A safety laser scanner looks forward from a warehouse robot, and a small tilt moves its beam a long way at 5 m. It therefore needs a mount whose height, pitch and roll can be set after assembly and then locked, from above. The scanner weighs 0.8 kg. Its case is 80 mm square, with M4 threads 9 mm deep in its underside at ±28, ±28 from its axis. It sits 7 mm above a flat tray that has M4 nuts at (−49, 0), (49, 33) and (49, −33), x pointing rearward. Other units leave 69 mm free ahead of the axis and 52 mm to each side. One per robot, 1,000 a year.

Three points set a plane without rocking, so the stand rests on three hollow M8 × 1 jack screws, one over each nut in the tray. An M4 screw through each jack holds the stand down, and a lock nut keeps the setting. With the front jack 98 mm from the rear pair, one turn changes the pitch by 0.6°.

The stand is a flat plate, laser-cut from 4.8 mm 5052 and tapped directly for the jacks. It leaves about 2 mm over the tray. The four scanner screws are therefore countersunk from below, as a standing head would touch the tray.

At 118 × 86 mm it fits between the neighbouring units. The jacks stand far enough outside the 80 mm case that their lock nuts can be reached with the scanner fitted.

The model, in CadQuery:

```python
"""Scanner stand. Stands on three hollow jack screws with lock nuts, which set the scanner's height, pitch (0.6 degrees a turn of the front one) and roll (0.9 degrees a turn of a rear one); a screw through each holds it to the tray."""

import cadquery as cq

T_5 = 4.76
CLEAR = {3: 3.4, 4: 4.5, 5: 5.5, 6: 6.6, 8: 9, 10: 11}
SINK = 2.24  # ISO 10642 head over thread
SCANNER_BOLTS = 28
STAND_L = 118
STAND_W = 86
STAND_BOLTS = [(-49, 0), (49, 33), (49, -33)]

result = (
    cq.Workplane("XY")
    .box(STAND_L, STAND_W, T_5, centered=(True, True, False))
    .edges("|Z")
    .fillet(5)
    .faces(">Z")
    .workplane(origin=(0, 0, 0))
    .pushPoints(STAND_BOLTS)
    .hole(8)
    .faces("<Z")
    .workplane(origin=(0, 0, 0))
    .rarray(2 * SCANNER_BOLTS, 2 * SCANNER_BOLTS, 2, 2)
    .cskHole(CLEAR[4], SINK * 4, 90)
)
```
